A robot's forearm turns in a crossed roller bearing, 80 × 120 × 16 mm, at the front of the elbow. Your part holds the bearing's outer ring in place and carries the seal in front of it.

Datum: the bearing's front face, z forward. The elbow's face, Ø160, lies 0.2 mm behind it and has eight M5 threads, 11 mm deep, on Ø136, the first at 22.5° from the horizontal. The seal is 90 × 110 × 8 mm and runs on a Ø90 spindle. The forearm's end face turns at z = 23 mm; nothing may stand out toward it.

The forearm tilts the bearing with up to 650 N m. Its zero position shows by a drill mark on top of the forearm, which needs a partner on your part. Outside there is welding dust, inside grease. Every robot has one, so 200 a year.

The ring must press on the bearing alone. The bearing stands 0.2 mm proud of the elbow, so a flat rear face clamps it before it touches the housing. Liquid gasket fills the 0.2 mm gap that stays between ring and elbow, and keeps grease in and dust out. A Ø110 bore fits the seal and still overlaps the Ø120 outer ring by 5 mm all round.

At 22 mm long it stops 1 mm before the turning forearm, which leaves little gap for dust. Screw heads are sunk 7 mm, below the front face.

The tilt puts 4 × 650 / (8 × 0.136 m) = 2.4 kN on the worst screw, well within an M5's clamping force. Aluminium 6061 is therefore strong enough and adds little weight to the elbow. The outside is Ø150, enough to enclose the screw heads, with a 3 mm bevel at the front. The heads' counterbores reach out to Ø146 and the bevel ends at Ø144, so they notch it over the last 1 mm, above the heads; these edges are deburred.

It is turned from tube in two chuckings, then drilled on the mill. A 3 mm drill point on top is the zero mark. Paint protects the outside.

The part in CadQuery (millimetres):

```python
"""J4 ring. The bearing's front face, the brief's z = 0, lies at z = 218 here; y points up."""

import math
import cadquery as cq

LEAD = 0.5  # lead-in of seats and shafts
POINT = math.tan(math.radians(20)) / 2  # length of a 140 degree drill point for each mm of diameter

BARREL_FRONT = 218
J4_SEAL = (90, 110, 8)
J4_RING_D = 150
FOREARM_ROOT = 241


def zero_mark(level, z):
    """A drill point. Each joint has one on either link, and the two stand in line at its zero."""
    d, depth, over = 3, 0.6, 1.5
    return (
        cq.Workplane("XY", origin=(0, 0, z))
        .polyline([
            (0, level + over),
            (d / 2, level + over),
            (d / 2, level - depth),
            (0, level - depth - POINT * d),
        ])
        .close()
        .revolve(360, (0, 0), (0, 1))
    )


def make_j4_ring():
    inside, outside = J4_SEAL[1] / 2, J4_RING_D / 2
    front, back = BARREL_FRONT, FOREARM_ROOT - 1

    # Half the section as (radius, z), with the square outer corners chamfered.
    ring = (
        cq.Workplane("XZ")
        .polyline([
            (inside + LEAD, front),
            (outside - LEAD, front),
            (outside, front + LEAD),
            (outside, back - 3),
            (outside - 3, back),
            (inside + LEAD, back),
            (inside, back - LEAD),
            (inside, front + LEAD),
        ])
        .close()
        .revolve(360, (0, 0), (0, 1))
    )

    # M5 screws
    ring = (
        ring.faces(">Z")
        .workplane(origin=(0, 0, back))
        .polarArray(136 / 2, 22.5, 360, 8)
        .cboreHole(5.5, 10, 7)
    )

    return ring.cut(zero_mark(outside, FOREARM_ROOT - 9))


result = make_j4_ring()
```
